- The shoulder joint of a desktop robot arm is a drum lying on its side. This part seats it on the turning disc on top of the column.
- Datum: disc's centre and face, x along the drum's axis.
- Disc: 80 mm across, with two upright cheeks 40.3 mm apart along x, 11 mm high. It takes 2.9 mm tapping screws at (±34.5, ±13.5).
- Drum: radius 40 mm, axis at z = 48.5. M4 screws come down out of it at (±17, ±13), and it has 7.95 mm holes for locating pins at (±17, 0).
- A cable with its plug passes up the centre, into a 16 mm hole in the drum.
- The drum tries to roll with 13.7 N m at peak.
- Number needed: 150 a year. Dry rooms; black.

A hollowed cradle with holes from both sides, 150 a year, suits printing in PA12 powder: no mould, and no five-sided milling.

The block is 40 mm wide, to fit between the cheeks, and 13 mm high. The drum's lowest line leaves 8.5 mm in the middle, enough for M4 inserts of 6 mm pressed in from below.

Rolling puts 13.7 / 0.040 = 342 N along the drum's surface. Screws in clearance holes could slip under that, so two 8 mm dowels take 171 N each. Their holes are reamed to 7.95 mm, a tight fit that needs care at assembly.

The same moment lifts one row of disc screws: 13.7 / (2 x 0.0335) = about 200 N each. Their heads sit on a 3 mm floor, in bays open to the ends, where a driver gets in before the drum is fitted. A 16 mm hole passes the plug.

CAD program (build123d, mm):

```python
"""Saddle."""

from build123d import *

DRUM_R = 40
SIDE_HOLE_X = 13
SIDE_HOLE_Z = 17
CROWN_HOLE_D = 16
SADDLE_DOWEL_HOLE = 7.95
DISC_T = 15
TUBE_W = 40
ACCESS_D = 6.2
LINK_HOLE_X, LINK_HOLE_Y = 34.5, 13.5
SADDLE_H, SADDLE_FLOOR = 48.5, 3
CLEAR = {3: 3.4, 4: 4.5, 5: 5.5}
LOW = (Align.CENTER, Align.CENTER, Align.MIN)


def four(x, y):
    return [(x, y), (-x, y), (-x, -y), (x, -y)]


LINK_HOLES = four(LINK_HOLE_X, LINK_HOLE_Y)
SIDE_HOLES = four(SIDE_HOLE_X, SIDE_HOLE_Z)
SADDLE_DOWELS = [(SIDE_HOLE_Z, 0), (-SIDE_HOLE_Z, 0)]


def cradle(block, face):
    """Hollows a block on z = 0 to the drum, whose axis runs along X at height face, and gives it the drum's holes."""
    with BuildPart() as seat:
        add(block)
        with Locations(Plane.YZ * Pos(0, face)):
            Cylinder(DRUM_R, 4 * DRUM_R, mode=Mode.SUBTRACT)
        with Locations(*[Location((z, x, 0), (180, 0, 0)) for x, z in SIDE_HOLES]):  # for M4 inserts
            CounterBoreHole(CLEAR[4] / 2, 5 / 2, 6)
    return seat.part


with BuildPart() as block:
    Cylinder(DRUM_R - 0.3, DISC_T, align=LOW)
    Box(2 * DRUM_R, TUBE_W, DISC_T - 2, align=LOW, mode=Mode.INTERSECT)
    Hole(CROWN_HOLE_D / 2)
    with Locations(*SADDLE_DOWELS):
        Hole(SADDLE_DOWEL_HOLE / 2)
    with Locations(*[(x, y, DISC_T) for x, y in LINK_HOLES]):
        Hole(3.2 / 2)
    with BuildSketch(Plane.XY.offset(SADDLE_FLOOR)):  # the heads lie in bays that are open to the ends
        for x, y in LINK_HOLES:
            SlotCenterPoint((x * 1.2, y), (x, y), ACCESS_D + 0.4)
    extrude(amount=DISC_T, mode=Mode.SUBTRACT)

result = cradle(block.part, SADDLE_H)
```
